Swivel casters carry the corners of a 345 kg greenhouse vehicle. They are bolted from below to its 6 mm steel floor plate, which is too thin to hold their screws by itself. Design the piece on top of the floor that the screws hold in.

- Caster plate: 100 × 80, 4 thick, with M8 screws on 80 × 60 about its centre. The floor has 9 mm holes there.
- Upward load: 1,700 N, if one caster takes all that the drive wheels leave.
- Level load: 800 N at the ground, 120 below the floor's underside, when a wheel stubs against an edge.
- Nobody can hold a nut inside the closed body.
- Free room on the floor: 120 × 110 about the same centre.
- Damp surroundings; the body is painted after welding.
- 120 a year.

Since no nut can be held from above, the thread has to be part of the body. A laser-cut S235 plate, tapped and welded to the floor, does this with one simple piece.

The upward load presses caster, floor and pad together, so the screws mainly resist tilting. A level force of 800 N at 120 mm, taken over the 60 mm pitch by two screws, pulls each with 800 × 120 / 60 / 2 = 800 N. That is small for an M8.

The pad is 10 mm thick, which gives 1.25 diameters of thread. The floor alone would give 0.75. The four holes are tapped right through, so a tap can run out and dirt does not collect in a blind end.

At 104 × 84 the pad reaches 2 mm past the caster's plate all round and spreads its load into the floor. The corners are rounded to 8 mm, so the weld can run round without a stop.

CAD program (FreeCAD, mm):

```python
"""Caster pad."""

import FreeCAD as App
import Part
from FreeCAD import Vector

CASTER = {"plate": (100, 80, 4), "holes": (80, 60)}
CASTER_PAD_T = 10  # welded on the floor plate for the threads


def corners(w, h):
    return [(a * w / 2, b * h / 2) for a in (-1, 1) for b in (-1, 1)]


def tapped(places, m, thread):
    """Tapped holes."""
    return [Part.makeCylinder(m / 2, thread + 2, Vector(x, y, -1)) for x, y in places]


def caster_pad_holes():
    return tapped(corners(*CASTER["holes"]), 8, CASTER_PAD_T)


def make_caster_pad():
    length, width = CASTER["plate"][0] + 4, CASTER["plate"][1] + 4
    part = Part.makeBox(length, width, CASTER_PAD_T, Vector(-length / 2, -width / 2, 0))
    part = part.makeFillet(8, [e for e in part.Edges if e.BoundBox.ZLength > CASTER_PAD_T / 2])
    return part.cut(caster_pad_holes())


result = make_caster_pad()
Part.show(result)
```
